Please close off the inner end of the wheel motor. Datum is the flat face of its end shield, 102 mm in diameter. From that face a spigot of 78.92 stands out 6 mm, with an O-ring in its groove. Four M4 screws go through the shield, 8 mm thick there, into the motor on a 93.5 circle, at 45 degrees to the axes. They hold the shield too, against a spring washer of 50 N.

Behind the spigot come a brake and an encoder, at most 77 in diameter, reaching 53 mm from the datum; past 48 mm there is only the encoder's body, 36 in diameter. Their leads leave through an M12 x 1.5 gland 27 mm off the axis; the gland stands 22 mm out, and its thread is 8 mm long. The vehicle's centre plane is 90 mm from the datum, and cap and gland must stay short of it. The opposite motor has the same cap, with its gland on the other side of the axis, so the 4.5 mm lead may cross the plane to turn. Keep out dust and splashes, and let a fitter take it off for the encoder. The load is only the odd knock. 80 a year.

It is a round, sealed cup, and at 80 a year turning it from 6061 bar needs no tooling. A pressed can would need a die and wouldn't hold the bore for the O-ring.

The bore is 79 mm, a close fit over the 78.92 spigot, with a chamfered mouth so the ring isn't cut. It is 54 deep, which leaves 1 mm behind the encoder. The wall is 3 mm. That makes the barrel 85 outside, and a 7 mm M4 head on the 93.5 circle still clears it by 0.75 mm. The 4 mm flange follows the shield's 102.

The end is 5 mm thick to give the M12 x 1.5 gland just over three turns of thread. The other 3 mm of its thread stand inside, 3 mm clear of the encoder's side. Overall length is 59 mm; with the gland it is 81, so 9 mm remain to the centre plane. The lead turns beyond that, reaching 20 mm past the plane, and the opposite cap ends 31 mm past it.

Four screws release it, but not with the motor in place: the cap must slide 53 mm to clear the encoder, and its gland meets the opposite cap after 40. The motor has to come off its swing arm first. With the cap off, two M4 x 16 screws hold the end shield while the fitter works on the encoder.

CAD program (build123d, mm):

```python
"""Brake cap. z runs along the motor's axis, away from the vehicle's centre plane. The datum, the end shield's face, lies at z = -68, and the cap runs from there to z = -127."""

from functools import cache
from math import cos, radians, sin
from build123d import *

X, Y, Z = Vector(1, 0, 0), Vector(0, 1, 0), Vector(0, 0, 1)
CLEAR = {3: 3.4, 4: 4.5, 5: 5.5, 6: 6.6, 8: 9, 10: 10.5}  # clearance holes for screws
MOTOR_D = 102
MOTOR_L = 60
MOTOR_PCD = 93.5
SHIELD_T = 8
CAP_BORE = 79
CAP_END = -127
CAP_FLOOR = 5
CAP_FLANGE = 4
CAP_GLAND_Y = 27
CUT = Mode.SUBTRACT


def push(sketch, axis, span, mode=Mode.ADD):
    """Extrudes a sketch from one end of span to the other."""
    plane, way = {"x": (Plane.YZ, X), "y": (Plane.XZ, Y), "z": (Plane.XY, Z)}[axis]
    extrude(Pos(way * min(span)) * plane.location * sketch, max(span) - min(span), dir=way, mode=mode)


def outline(corners):
    """A polygon; a third number rounds that corner."""
    with BuildSketch() as shape:
        Polygon(*[c[:2] for c in corners], align=None)
        for u, v, r in [c for c in corners if len(c) > 2 and c[2]]:
            fillet(shape.vertices().sort_by_distance((u, v, 0))[0], r)
    return shape.sketch


def rounds(axis, span, d, places=((0, 0),), mode=Mode.ADD):
    with BuildSketch() as circles:
        with Locations(*places):
            Circle(d / 2)
    push(circles.sketch, axis, span, mode)


def holes(axis, span, d, places=((0, 0),)):
    rounds(axis, span, d, places, CUT)


def turned(profile, mode=Mode.ADD):
    """Revolves corners (diameter, z) about z."""
    revolve(Plane.XZ.location * outline([(c[0] / 2, *c[1:]) for c in profile]), Axis.Z, mode=mode)


def circle_of(d, count, first=0):
    return [(d / 2 * cos(radians(first + k * 360 / count)), d / 2 * sin(radians(first + k * 360 / count))) for k in range(count)]


CAP_SCREWS = circle_of(MOTOR_PCD, 4, 45)
SHIELD_Z = -MOTOR_L - SHIELD_T


@cache
def make_brake_cap():
    rim, wall = SHIELD_Z - CAP_FLANGE, CAP_BORE + 6
    with BuildPart() as cap:
        turned([(CAP_BORE + 1, SHIELD_Z), (MOTOR_D, SHIELD_Z), (MOTOR_D, rim), (wall, rim), (wall, CAP_END + 1), (wall - 2, CAP_END), (0, CAP_END), (0, CAP_END + CAP_FLOOR), (CAP_BORE, CAP_END + CAP_FLOOR), (CAP_BORE, SHIELD_Z - 0.8)])
        holes("z", (rim, SHIELD_Z), CLEAR[4], CAP_SCREWS)
        holes("z", (CAP_END, CAP_END + CAP_FLOOR), 12, [(0, CAP_GLAND_Y)])
    return cap.part


result = make_brake_cap()
```
